A million of these a year will close a small disposable check valve and carry its male Luer outlet. The neighbour is an ABS body with a flat rim from 5.0 to 7.2 mm across. Below that rim its bore is 4.7 mm across at 0.3 mm depth and narrows by 0.6° a side; guide ribs begin at 4.4 mm, leaving 4.3 mm between them, and a valve seat lies at 5.9 mm. A loose disc, 4.0 mm across and 0.8 mm thick, needs 0.3 mm of lift off that seat and must not block the outlet when open. The outlet follows ISO 594-1: tip 3.925 to 3.990 mm, widening 0.06 mm per mm, at least 7.5 mm long, entering hubs by up to 6.7 mm. It is pushed on with 27.5 N, pulled with 25 N, and must hold saline at 207 kPa and 5 to 40 °C.

The stops are set from the face that lands on the rim. Seat depth less lift and disc, 5.9 − 0.3 − 0.8, puts the stops at 4.8 mm. A spigot 4.2 mm long ends short of the guide ribs, and four stop ribs reach the last 0.6 mm, leaving room for flow between them.

I mould it in ABS, like the body, and weld it ultrasonically. A 60° ridge, 5.6 mm across, stands 0.3 mm beyond the flange and melts until the flange lands. The fused ring of about 6 mm² bears some 120 N at 20 MPa. A groove takes the flash, and the spigot's 0.05 mm fit a side keeps it from the disc.

The cone is 8.5 mm long, so hubs stay clear of the flange. Parting at the flange leaves no line on the taper. The bore is at most 2.1 mm behind its flared mouth, for a wall of about 0.95 mm there. A funnel cores out the spigot.

CAD program (CadQuery, mm):

```python
"""Outlet cap."""

from math import radians, tan
import cadquery as cq

DRAFT = tan(radians(0.6))                   # a side, on walls along the axis
RIB_DRAFT = 1                               # degrees
LUER_TAPER = 0.06                           # on the diameter
TIP_D = 3.96                                # male Luer, at the tip
CHAMBER_D = 4.7
CHAMFER_H = 0.3
FLANGE_D, FLANGE_T, FLANGE_R = 7.15, 1.5, 0.15
SEAM = 0.05                                 # edge break at the seam
CONE_L, TIP_R, ROOT_R = 8.5, 0.15, 0.2
OUTLET_D, OUTLET_R = 2.9, 0.1
BORE_D, FLARE_L = 2.1, 0.8                  # the bore narrows behind its mouth to leave a 0.95 wall
SPIGOT_L, SPIGOT_R = 4.2, 0.15
PILOT_PLAY = 0.05                           # a side: the spigot centres the cap and shuts the flash out of the chamber
RIDGE_D, RIDGE_H = 5.6, 0.5                 # energy director, which melts onto the collar's rim
RIDGE_ANGLE = 60                            # degrees, at its tip
WELL_D, WELL_H, WELL_R = 6.4, 0.2, 0.05     # groove that it stands in, a flash trap on each side of it
FUNNEL_D = 2.7                              # mouth of the outlet bore, which cores out the spigot
STOPS, STOP_W, STOP_H = 4, 0.6, 0.6         # ribs that hold the open disc off the outlet
STOP_IN, STOP_OUT = 1.0, 2.1                # radii that they span, inside the guide ribs
THROAT_Z = WELL_H
STOP_MID = (STOP_IN + STOP_OUT) / 2
TIP_Z = FLANGE_T + CONE_L


def round_corners(section, radius, *points):
    """Fillet the corners of a half section that lie at these (radius, height) points."""
    for r, z in points:
        section.vertices(cq.selectors.NearestToPointSelector((r, z, 0))).fillet(radius).reset()


def chamber_r(depth):
    """Radius of the drafted chamber at this depth under the seam."""
    return CHAMBER_D / 2 - DRAFT * (depth - CHAMFER_H)


ridge_w = RIDGE_H * tan(radians(RIDGE_ANGLE / 2))
spigot = [(chamber_r(SPIGOT_L) - PILOT_PLAY, -SPIGOT_L), (chamber_r(-WELL_H) - PILOT_PLAY, WELL_H)]
ridge = [(RIDGE_D / 2 - ridge_w, WELL_H), (RIDGE_D / 2, WELL_H - RIDGE_H), (RIDGE_D / 2 + ridge_w, WELL_H)]
well = [(WELL_D / 2 - DRAFT * WELL_H, WELL_H), (WELL_D / 2, 0)]
seam = [(FLANGE_D / 2 - SEAM, 0), (FLANGE_D / 2, SEAM)]
rim = (FLANGE_D / 2 - DRAFT * FLANGE_T, FLANGE_T)
root = ((TIP_D + LUER_TAPER * CONE_L) / 2, FLANGE_T)
tip = (TIP_D / 2, TIP_Z)
outlet = (OUTLET_D / 2, TIP_Z)
flare = (BORE_D / 2, TIP_Z - FLARE_L)
funnel = [(BORE_D / 2 - DRAFT * (TIP_Z - FLARE_L - THROAT_Z), THROAT_Z), (FUNNEL_D / 2, -SPIGOT_L)]

section = cq.Sketch().polygon(
    [*spigot, *ridge, *well, *seam, rim, root, tip, outlet, flare, *funnel, spigot[0]]
)
round_corners(section, SPIGOT_R, spigot[0])
round_corners(section, WELL_R, spigot[1], ridge[0], ridge[2], well[0])
round_corners(section, FLANGE_R, rim)
round_corners(section, ROOT_R, root)
round_corners(section, TIP_R, tip)
round_corners(section, OUTLET_R, outlet)
cap = cq.Workplane("XZ").placeSketch(section).revolve(360, (0, 0, 0), (0, 1, 0))

# stop ribs rise out of the funnel
stops = (
    cq.Workplane("XY")
    .workplane(offset=THROAT_Z)
    .polarArray(STOP_MID, 180 / STOPS, 360, STOPS)
    .slot2D(STOP_OUT - STOP_IN, STOP_W)
    .extrude(-(THROAT_Z + SPIGOT_L + STOP_H), taper=RIB_DRAFT)
)

result = cap.union(stops)
```
